This part carries the right front wheel of a 2 kg soil rover and turns it about an upright 5 mm kingpin, which is fixed in it by a 0.7 mm clip at each end. With the floor under the kingpin as datum, the stub axle points outboard at z 47 with a 9 mm root that the kingpin passes through; the lower bush's face is at z 28 and the upper stop, a ring of 11.4 mm bore that the upper clip enters, at 57.5, between which the part needs 2 down and 4 up; a 3 mm tie pin, 17 behind and 4.5 outboard, z 39.8 to 52.8, slides 9.5 each way sideways, and at both ends of that travel a fixed rib, z 40.5 to 56 and 6 wide with a round end centred 25 inboard, can take load; short of the ends a sprung saver in the steering servo's arm gives way at 0.45 N m on a 17 mm crank. Stones strike the wheel, whose middle is 25.5 outboard, with about 100 N, grit is everywhere, and one is made a year.

A knock turns the part with 100 N × 25.5 mm = 2.55 N m. Through the tie pin alone that would be 2.55 / 0.017 = 150 N. I therefore add two horns, 25 mm long, which meet the rib at 24.6° one way and 31.2° the other, just as the tie bar ends its travel. They take most of the knock at about 100 N. Short of full lock they touch nothing: there the saver gives way at about 0.45 / 0.017 = 26 N on the tie pin, and the wheel swings until a horn meets the rib.

The body is 22.8 mm high, from z 30.7 to 53.5, which leaves 2 mm below the lower clip and 4 mm above. A block of 14 by 13 mm surrounds the stub's root, and the kingpin locks the stub in as it passes through.

The tie pin moves in a straight line while the arm swings, so it runs in a slot 3.2 mm wide with at least 2.2 mm of wall round it. A small rib props the arm against the body.

Horns, arm and crossed bores make an awkward shape to mill, and PA12 prints it in one piece. The stub's bore is 0.1 mm over its root, for glue.

The part in CadQuery (millimetres):

```python
"""Knuckle. The right one."""

import cadquery as cq
from math import acos, asin, atan, atan2, cos, degrees, hypot, radians, sin

SIDES = (-1, 1)  # the tie bar's two ways: in, out
PLAY = 0.2  # running play beside a printed face
LEAD = 0.4  # lead-in chamfer
GLUE = 0.1  # a printed hole is so much over a pin or bush that is glued in
TYRE_R = 47
AXLE_Z = TYRE_R
KINGPIN_D = 5
KNUCKLE_D, KNUCKLE_Z, KNUCKLE_BOSS, KNUCKLE_ARM_Z = 14, (30.7, 53.5), 7, (42.5, 46.5)
STEER_ARM = 17
TIE_PIN_D = 3
ARM_SPLAY = 4.5
CRANK_R = 17
CRANK_SWING = 30
TIE_TRAVEL = CRANK_R * sin(radians(CRANK_SWING))
TIE_STOP = TIE_TRAVEL + 1  # the servo stops short of the lock stops
HORN_L, HORN_R, LOCK_RIB_R = 25, (6, 3), 3  # each knuckle's two horns, their root and tip, and the round end of the rib that they meet at full lock


def polar(at, length, angle):
    return at[0] + length * cos(radians(angle)), at[1] + length * sin(radians(angle))


def bearing(a, b):
    return degrees(atan2(b[1] - a[1], b[0] - a[0]))


def lock(way):
    """How far a knuckle turns outward as the tie bar goes right out (1) or in (-1) on its side."""
    return degrees(atan((ARM_SPLAY + way * TIE_STOP) / STEER_ARM) - atan(ARM_SPLAY / STEER_ARM))


def bore(plane, at, d, depth, lead=LEAD):
    """A hole with a lead-in at its mouth, down the plane's y axis."""
    return (
        cq.Workplane(plane, origin=at)
        .polyline([(0, 0), (d / 2 + lead, 0), (d / 2, -lead), (d / 2, -depth), (0, -depth)])
        .close()
        .revolve(360, (0, 0), (0, 1))
    )


def belt(circles, z):
    """The outline drawn round circles (centre, radius), given anticlockwise, extruded between two heights."""
    corners = []
    for (a, ra), (b, rb) in zip(circles, circles[1:] + circles[:1]):
        normal = bearing(a, b) - degrees(acos((ra - rb) / hypot(b[0] - a[0], b[1] - a[1])))
        corners.append((polar(a, ra, normal), polar(b, rb, normal), normal))
    plan = cq.Workplane("XY", origin=(0, 0, z[0])).moveTo(*corners[0][0])
    for (_, end, normal), (after, _, turned_to), (centre, radius) in zip(corners, corners[1:] + corners[:1], circles[1:] + circles[:1]):
        middle = polar(centre, radius, normal + (turned_to - normal) % 360 / 2)
        plan = plan.lineTo(*end).threePointArc(middle, after)
    return plan.close().extrude(z[1] - z[0])


STUB_ROOT = -5
STUB_ROOT_R = 4.5

splay, slot = degrees(atan(ARM_SPLAY / STEER_ARM)), (STEER_ARM - PLAY, hypot(STEER_ARM, ARM_SPLAY + TIE_STOP) + PLAY)
ends = [polar((0, 0), length, splay) for length in slot]
beside_rib = degrees(asin((HORN_R[0] + LOCK_RIB_R) / HORN_L) - asin((HORN_R[0] - HORN_R[1]) / HORN_L))

boss = (
    cq.Workplane("XY", origin=(0, 0, AXLE_Z))
    .box(KNUCKLE_D, 2 * KNUCKLE_BOSS, 2 * (KNUCKLE_Z[1] - AXLE_Z))
    .edges("|Y")
    .fillet(2)
)
knuckle = (
    cq.Workplane("XY", origin=(0, 0, KNUCKLE_Z[0]))
    .circle((KNUCKLE_D - 3) / 2)
    .extrude(KNUCKLE_Z[1] - KNUCKLE_Z[0])
    .union(boss)
    .union(belt([((0, 0), 6), (ends[1], 3.8)], KNUCKLE_ARM_Z))
)
for way in SIDES:  # the horns lead a knock on the wheel into the fixed rib, past tie pin and tie bar
    tip = polar((0, 0), HORN_L, -90 - lock(way) - way * beside_rib)
    knuckle = knuckle.union(belt([((0, 0), HORN_R[0]), (tip, HORN_R[1])], KNUCKLE_ARM_Z))

web = (
    cq.Workplane("XZ")
    .polyline([(5, KNUCKLE_ARM_Z[1]), (14, KNUCKLE_ARM_Z[1]), (5, KNUCKLE_Z[1] - 1.5)])
    .close()
    .extrude(1.2, both=True)
    .rotate((0, 0, 0), (0, 0, 1), splay)
)
knuckle = (
    knuckle.union(web)
    .cut(belt([(end, (TIE_PIN_D + PLAY) / 2) for end in ends], KNUCKLE_ARM_Z))
    .cut(bore("XY", (0, KNUCKLE_BOSS, AXLE_Z), 2 * STUB_ROOT_R + GLUE, KNUCKLE_BOSS - STUB_ROOT))
    .cut(bore("XZ", (0, 0, KNUCKLE_Z[1]), KINGPIN_D + GLUE, KNUCKLE_Z[1] - KNUCKLE_Z[0]))
)

result = knuckle
```
